- Lets the plain eye of a linear actuator swing on its pin, in the hips and knees of a humanoid.
- Pin: 10 mm shoulder screw with a lock nut, tightened fully.
- Fork: 38.1 mm between its cheeks (38.5 mm at the hip beam). The cheeks must be drawn tight on something solid.
- Eye: steel at the actuator's rod end, aluminium at its case end; 15.8 mm wide, bore 14.04 mm, in the middle of the fork. It must stay free to turn, and must not wander sideways.
- Load: 3 kN at the drive's peak, swinging slowly through part of a turn.
- It is fitted from the sides, on the bench, before the actuator goes into its fork.
- Sixteen a year: two for each of eight eyes.

If the nut clamped the eye, the joint would seize. So the clamping force needs its own path past the eye, from cheek to cheek.

Two equal bushes do this. Each has a nose, 14 mm in diameter and 8 mm long, that goes into the eye from its side, and an 18 mm collar that fills the rest of the fork. The noses meet in the middle. Together they are 16 mm long in a 15.8 mm eye, which leaves the eye 0.2 mm of side play between the collars.

Each bush is 19 mm long, so the pair is 38 mm, and the cheeks close by 0.1 mm, or 0.5 mm at the hip beam, before they clamp.

Phosphor bronze runs well against the steel eye; wear in the aluminium one is to be tested. The peak pressure is 3,000 / (14 × 15.8) = 14 MPa, which is low for slow swinging. The bush is turned from bar, nose first, and the bore is reamed to 10 mm so that it sits on the pin without rattle.

The noses also carry the nut's whole pull, and a nose that yields swells and grips the eye. At the nut's full 25 N m the pin's M8 thread pulls with about 17 kN: 17,000 / 75 = 225 MPa in the nose. So the bar is drawn phosphor bronze (CuSn8) that yields at 280 MPa or more; cast bar yields at little more than half of that. Both chamfers at the nose's end are only 0.1 mm. At 0.3 mm they would leave the end 53 mm², and 17,000 / 53 = 320 MPa would crush it. Now it has 68 mm², and carries 17,000 / 68 = 250 MPa.

The part in CadQuery (millimetres):

```python
"""Eye bush 10x38.1, of drawn CuSn8 that yields at 280 MPa or more."""

import cadquery as cq

LEAD = 0.5
EYE_BUSH_WALL, EYE_COLLAR, CLAMP_GAP = 2, 4, 0.1  # a side; a fork closes by the gap before it clamps
STRONG = dict(pin=10, eye=26, wide=16, neck=20, body=36, motor=40, tube=34, rod=16)
SLIM = dict(pin=8, eye=20, wide=12, neck=16, body=28, motor=0, tube=22, rod=12)
FORK_GAP = 38.1


def make_eye_bush(d, gap):
    """Two meet nose to nose in an eye and fill its fork; the pin clamps them, and the eye turns free between their collars."""
    nose, collar, start, end = d + 2 * EYE_BUSH_WALL, d + 2 * EYE_COLLAR, {unit["pin"]: unit["wide"] / 2 for unit in (STRONG, SLIM)}[d], (gap - CLAMP_GAP) / 2
    bush = (
        cq.Workplane("XY")
        .circle(nose / 2)
        .extrude(start)
        .faces(">Z")
        .workplane()
        .circle(collar / 2)
        .extrude(end - start)
        .faces(">Z")
        .workplane()
        .hole(d)
    )
    # The nose's end bears the nut's full pull, so its chamfers are small
    bush = bush.faces("<Z").edges().chamfer(0.1)
    bush = bush.faces(">Z").edges(cq.selectors.RadiusNthSelector(-1)).chamfer(LEAD)
    return bush.faces(">Z").edges(cq.selectors.RadiusNthSelector(0)).chamfer(0.3)


result = make_eye_bush(STRONG["pin"], FORK_GAP)
```
